An aileron on our survey drone hangs on three small hinge points, and I need one design for all of them. The hinge axis is the datum.

A plywood rib, 3 mm thick, ends 14 mm ahead of the axis. A plastic spar closes the wing behind it, from 14 to 11 mm ahead, with a window 6.6 mm wide and 8.2 high in line with the rib. The aileron has a pocket round each hinge point. The tightest is 3.6 mm wide, and its back wall is 5 mm behind the axis and swings 20 degrees each way.

A 2 mm wire is the pivot. It runs in a bought plain bush, 3.55 mm outside and 3 long, which must be renewable with the aileron off.

If the aileron jams, the servo can load one point with 50 N. Temperatures go down to -30 °C. Three points on each of two wings make 360 a year.

The load is small but the place is cramped, so the lug is a fork with an eye. The fork straddles the rib, its solid root passes the spar's window, and only the eye and its thin neck stand in the gap. I sinter it in PA12, which suits 360 small parts a year with no tool.

The eye is 8 mm across and 3 mm thick. That leaves 1 mm to the pocket's back wall at any angle, and 0.3 mm on each side in the tightest pocket. Round the bush stand 2.25 mm of nylon, so 50 N makes 50 / (2 x 2.25 x 3) = 3.7 MPa.

Sintered holes aren't accurate enough for a press fit. The eye is therefore reamed to 3.5 mm, and the bush sits with 0.05 mm of interference and can be pushed out again. A hole drawn at its finished 3.5 mm would leave the reamer no stock, and if it sintered only 0.05 mm too wide, it would no longer grip the bush. So the hole is drawn at 3.2 mm, and the reamer has 0.3 mm to cut.

Two cheeks, 1.6 mm thick and 14 mm long, are bonded on the rib. With the slot between them the fork is 6.4 mm wide, which passes the window.

CAD program (CadQuery, mm):

```python
"""Hinge lug. Its fork is bonded on a rib, through the aileron spar; its eye, about z, takes a bush that can be renewed once the aileron is off. x points aft."""

import cadquery as cq

BOND = 0.1  # glue line, and half of each open seam
PLY = 3
LUG_T = 3
HINGE_BUSH_D = 3.5  # the eye's hole once it is reamed
REAM_STOCK = 0.3  # the hole is sintered this much smaller
BUSH_LUG_R = 4
LUG_CHEEK = (14, 1.6)  # on each side of a lug's rib: length, thickness

AILERON_HINGE_Y = 220
AILERON_SPAR_Y = 206
LUG_BODY_W = PLY + 2 * (BOND + LUG_CHEEK[1])

rib_end = AILERON_SPAR_Y - AILERON_HINGE_Y
fork = cq.Workplane("XY", origin=(rib_end - LUG_CHEEK[0], 0, 0))

lug = (
    cq.Workplane("XY")
    .moveTo(rib_end, -BUSH_LUG_R)
    .lineTo(0, -BUSH_LUG_R)
    .threePointArc((BUSH_LUG_R, 0), (0, BUSH_LUG_R))
    .lineTo(rib_end, BUSH_LUG_R)
    .close()
    .moveTo(0, 0)
    .circle((HINGE_BUSH_D - REAM_STOCK) / 2)
    .extrude(LUG_T / 2, both=True)
    .union(fork.box(LUG_CHEEK[0] + PLY, 2 * BUSH_LUG_R, LUG_BODY_W, centered=(False, True, True)))
    .cut(fork.box(LUG_CHEEK[0] + BOND, 2 * BUSH_LUG_R, PLY + 2 * BOND, centered=(False, True, True)))
)

result = lug
```
